This panel closes one front corner of a robot's electronics bay. Datum: the outer corner where its side and front faces meet, at deck height; x runs rearward, y inward, z up.

- Side: an angle with its face at y = 1.5 has M4 threads at x = 80 and 200, z = 10. The frame's top is at z = -10. A hood begins at x = 234.
- Top: a 4 mm acrylic cover lies with its underside at z = 86. Its M4 screws come down at x = 20, 117 and 214, y = 14, and need threads here.
- Front: a bulkhead socket with a 32 mm thread at y = 55, z = 60. Its cable's pull is taken elsewhere.
- A drum 140 mm across turns about a vertical axis at x = -40, y = 250.

One a year, indoors, in view.

For a single cover I fold sheet: 5052, 1.5 mm, laser-cut and painted. That thickness fills the gap between the angle and the outer face exactly. The side runs from just above the frame to the cover and stops 0.5 mm short of the hood.

Along the top I fold a 24 mm lip inward. It stiffens the edge, supports the acrylic and holds three clinch nuts, since 1.5 mm of aluminium is too thin to tap for M4.

The front face is folded round the corner and runs 180 mm inward. Its end then lies 80 mm from the drum's axis, which leaves 10 mm to the turning surface. It starts 1 mm above the deck and ends 0.5 mm below the cover, so neither has to be forced. The socket gets a 32.3 mm hole, and the two side screws get 5 mm holes for some adjustment.

The part in CadQuery (millimetres):

```python
"""Near panel. The brief's datum corner lies at x = -180, y = -250, z = 255 here; the axes run the same way."""

import cadquery as cq

HALF_WIDTH = 250
FRAME_TOP = 245
ARM_DECK_T = 10
ARM_DECK_TOP = FRAME_TOP + ARM_DECK_T
SHEET = 1.5
COVER_FRONT, COVER_TOP, COVER_T, COVER_LIP = -180, 345, 4, 24
HOOD_FRONT = 54
PANEL_SCREW_X = (-100, 20)
COVER_SCREW_Z = 265
TOP_SCREW_X, TOP_SCREW_Y = (-160, -63, 34), 236
BOX_AT = (-195, 315)
ARM_SOCKET_D = 32
TURRET_D = 140
CLINCH_HOLE = 5.4

top, inner = COVER_TOP - COVER_T, TURRET_D / 2
bottom = FRAME_TOP + 0.5
side_start = COVER_FRONT + 4

# Side wall with the top lip, bent with an inside radius of one thickness
side = (
    cq.Workplane("YZ", origin=(side_start, 0, 0))
    .moveTo(-HALF_WIDTH, bottom)
    .lineTo(-HALF_WIDTH, top - 2 * SHEET)
    .tangentArcPoint((2 * SHEET, 2 * SHEET))
    .lineTo(-HALF_WIDTH + COVER_LIP, top)
    .lineTo(-HALF_WIDTH + COVER_LIP, top - SHEET)
    .lineTo(-HALF_WIDTH + 2 * SHEET, top - SHEET)
    .tangentArcPoint((-SHEET, -SHEET))
    .lineTo(-HALF_WIDTH + SHEET, bottom)
    .close()
    .extrude(HOOD_FRONT - 0.5 - side_start)
)

# Front wall, bent round the corner onto the side wall
front = (
    cq.Workplane("XY", origin=(0, 0, ARM_DECK_TOP + 1))
    .moveTo(COVER_FRONT + 10, -HALF_WIDTH)
    .lineTo(COVER_FRONT + 2 * SHEET, -HALF_WIDTH)
    .tangentArcPoint((-2 * SHEET, 2 * SHEET))
    .lineTo(COVER_FRONT, -inner)
    .lineTo(COVER_FRONT + SHEET, -inner)
    .lineTo(COVER_FRONT + SHEET, -HALF_WIDTH + 2 * SHEET)
    .tangentArcPoint((SHEET, -SHEET))
    .lineTo(COVER_FRONT + 10, -HALF_WIDTH + SHEET)
    .close()
    .extrude(top - 5 - (ARM_DECK_TOP + 1))
)

# Upper edge of the front wall, clear of the bent corner
front_edge = cq.Workplane("XY", origin=(COVER_FRONT, -HALF_WIDTH + 5, top - 5)).box(
    SHEET, HALF_WIDTH - 5 - inner, 4.5, centered=False
)

panel_screws = (
    cq.Workplane("XZ", origin=(0, -HALF_WIDTH, 0))
    .pushPoints([(x, COVER_SCREW_Z) for x in PANEL_SCREW_X])
    .circle(5 / 2)
    .extrude(-SHEET)
)
top_screws = (
    cq.Workplane("XY", origin=(0, 0, top))
    .pushPoints([(x, -TOP_SCREW_Y) for x in TOP_SCREW_X])
    .circle(CLINCH_HOLE / 2)
    .extrude(-SHEET)
)
junction = (
    cq.Workplane("YZ", origin=(COVER_FRONT, 0, 0))
    .center(*BOX_AT)
    .circle((ARM_SOCKET_D + 0.3) / 2)
    .extrude(SHEET)
)

result = (
    side.union(front)
    .union(front_edge)
    .cut(panel_screws)
    .cut(top_screws)
    .cut(junction)
)
```
